Two of these conductors share 400 A between the two substrates of a power module, joining a copper track at x = 1.25 to 6.05 with another that starts at x = -6.85 and runs on towards -x, both surfaces level. Between them lies a strip at x = -6.05 to -1.25 that can be 430 V away and must be cleared by at least 0.8 under gel. Each has a free band 4.75 wide beside the chips, and the case's roof is 11.1 above the tracks, less 1.8 for a pair of leads laid over one of them. Production needs 200,000 a year.

At 200 A each, a section of 4 x 1.5 in ETP copper loses about 3 W, and its middle runs only 3 to 4 K over its feet. The width of 4 fits the free band.

The link is a hat 20 long and 7.7 high, with a flat 4 x 4 at each foot for solder. Its bends have an inside radius of 1.5, one thickness. Two of them in a leg need 4.5 between the centre lines of foot and bridge; the 6.2 used leaves 1.7 of straight leg. The bridge passes 6.2 above the feet's soles, so the closest place to the strip below is the outside of a lower bend, about 1.2 away.

A progressive die makes it from strip, feet bent first and then the legs.

CAD program (build123d, mm):

```python
"""Link. Joins the upper emitter to the lower collector, over the negative track.

Drawn about its own middle, which lies at the brief's x = -4.35, with the feet's soles at z = 0.
"""

from build123d import *

LINK_L, LINK_W, LINK_T, LINK_SPAN, LINK_H = 20, 4, 1.5, 7.5, 6.2  # two side by side, 12 mm2 in all


def mirrored(*half):
    """An outline that is symmetric about x, from its corners on the +y side."""
    return [(x, -y) for x, y in half] + list(half[::-1])


def bent(thickness, middle):
    """The edge view of a strip along its middle line, bent at an inside radius of one thickness."""
    with BuildSketch() as view:
        with BuildLine():
            FilletPolyline(*middle, radius=1.5 * thickness)
        trace(line_width=thickness)
    return view.sketch


LINK_LINE = [(x, z + LINK_T / 2) for z, x in mirrored((0, LINK_L / 2), (0, LINK_SPAN / 2), (LINK_H, LINK_SPAN / 2))]

view = bent(LINK_T, LINK_LINE)
with BuildPart() as link:
    with BuildSketch(Plane.XZ):
        add(view)
    extrude(amount=LINK_W / 2, both=True)

result = link.part
```
